- Clamps the customer's hose straps to the outer face of a robot's lower arm.
- It lies on a flat, raised iron pad, an oblong 87 × 59 mm with round ends.
- The pad has three M6 threads in a row on its long centre line, at -18, 0 and +18 mm from the middle. Screws are 12 mm long under the head.
- Two flat straps, up to 10 mm wide and 1 mm thick, pass between the screws, square to the row.
- Load: the pull of light air hoses, some tens of newtons.
- It should not overhang the pad, where it could catch a sleeve or a hose.
- Oil mist and scale; straps are changed on site with a hex key.
- Two on each robot, 600 a year.

A flat plate is enough here, since the screws do the clamping and the hoses pull lightly. The outline is an oblong of 84 × 56 mm, which leaves 1.5 mm of pad showing all round, so no edge stands over. Its round ends leave no corners to snag.

Three 6.6 mm holes match the threads. Between two holes there is 11.4 mm of plate, so a 10 mm strap lies flat there and is gripped over the full 56 mm.

The thickness is 3 mm. With a 1 mm strap beneath, a 12 mm screw still has 8 mm in the thread, more than its own diameter.

S235 sheet is laser-cut with the holes in the same pass, so there is no tool to pay for and no second operation. Zinc plating protects the cut edges, and unlike paint it doesn't tear when the screws are loosened.

CAD program (build123d, mm):

```python
"""Pad plate."""

from typing import NamedTuple
from build123d import *

PITCH = {3: 0.5, 4: 0.7, 5: 0.8, 6: 1, 8: 1.25, 10: 1.5, 12: 1.75, 16: 2, 20: 2.5, 24: 3}
CLEARANCE = {3: 3.4, 4: 4.5, 5: 5.5, 6: 6.6, 8: 9, 10: 11, 12: 13.5, 16: 17.5, 20: 22, 24: 25}
COUNTERBORE = {5: 10, 6: 11, 8: 15, 10: 18, 12: 20, 16: 26}
WAYS = {"+Z": ((0, 0, 1), (1, 0, 0)), "-Z": ((0, 0, -1), (1, 0, 0)), "+Y": ((0, 1, 0), (1, 0, 0)),
        "-Y": ((0, -1, 0), (1, 0, 0)), "+X": ((1, 0, 0), (0, 1, 0)), "-X": ((-1, 0, 0), (0, 1, 0))}
CUT = Mode.SUBTRACT


def toward(way, x=0, y=0, z=0):
    """A plane at that place whose normal points that way."""
    return Plane((x, y, z), x_dir=WAYS[way][1], z_dir=WAYS[way][0])


class Holes(NamedTuple):
    """Holes that go into a face. kind: plain (for a screw to pass), drilled, tapped or reamed; sink: the counterbore's depth."""
    face: Plane
    points: list
    size: float
    depth: float
    kind: str = "plain"
    through: bool = True
    sink: float = 0
    fine: float = 0  # the pitch, if it isn't coarse
    chamfer: float = 0  # on the mouth

    @property
    def pitch(self):
        return self.fine or PITCH[self.size]

    @property
    def drill(self):
        if self.kind == "tapped":
            return round(self.size - self.pitch + 0.001, 1)
        return CLEARANCE[self.size] if self.kind == "plain" else self.size

    @property
    def mouth(self):
        return COUNTERBORE[self.size] if self.sink else self.size if self.kind == "tapped" else self.drill

    @property
    def drill_depth(self):
        return self.depth + (0 if self.through else 2 * self.pitch if self.kind == "tapped" else 2)

    @property
    def places(self):
        return [self.face.location * Pos(x, y) for x, y in self.points]

    @property
    def heads(self):
        return [place * Pos(0, 0, -self.sink) for place in self.places]


def clear(face, points, size, depth, sink=0):
    return Holes(face, points, size, depth, sink=sink)


def top(z):
    return toward("+Z", z=z)


PAD_PLATE = (84, 56, 3)
PAD_BOLTS = clear(top(3), [(-18, 0), (0, 0), (18, 0)], 6, 3)


def outline(points, plane=Plane.XY):
    """A face through corners (u, v) or (u, v, radius)."""
    if sum(p[0] * q[1] - q[0] * p[1] for p, q in zip(points, [*points[1:], points[0]])) < 0:
        points = points[::-1]
    face = Face(Wire.make_polygon([(p[0], p[1]) for p in points]))
    for u, v, radius in (p for p in points if len(p) > 2):
        face = face.fillet_2d(radius, [face.vertices().sort_by_distance((u, v, 0))[0]])
    return face.moved(plane.location)


def oblong(length, width, plane=Plane.XY):
    a, r = (length - width) / 2, width / 2
    edges = [Edge.make_line((-a, -r), (a, -r)), Edge.make_three_point_arc((a, -r), (a + r, 0), (a, r)),
             Edge.make_line((a, r), (-a, r)), Edge.make_three_point_arc((-a, r), (-a - r, 0), (-a, -r))]
    return Face(Wire(edges)).moved(plane.location)


def drill(*patterns):
    cutters = []
    for holes in patterns:
        r, core, deep = (holes.size if holes.kind == "tapped" else holes.drill) / 2, holes.drill / 2, holes.drill_depth
        wide, c = holes.mouth / 2, holes.chamfer
        mouth = [(wide + c, 1), (wide + c, 0), (wide, -c)] if c else [(wide, 1)]
        mouth += [(wide, -holes.sink), (r, -holes.sink)] if holes.sink else []
        end = [(r, -deep - 2), (0, -deep - 2)] if holes.through else [(r, -holes.depth), (core, -holes.depth), (core, -deep), (0, -deep - 0.6 * core)]
        cutter = Solid.revolve(outline(list(dict.fromkeys([(0, 1), *mouth, *end])), Plane.XZ), 360, Axis.Z)
        cutters += [cutter.moved(place) for place in holes.places]
    if cutters:
        add(cutters, mode=CUT, clean=False)


with BuildPart() as plate:
    extrude(oblong(*PAD_PLATE[:2]), PAD_PLATE[2])
    drill(PAD_BOLTS)

result = plate.part
```
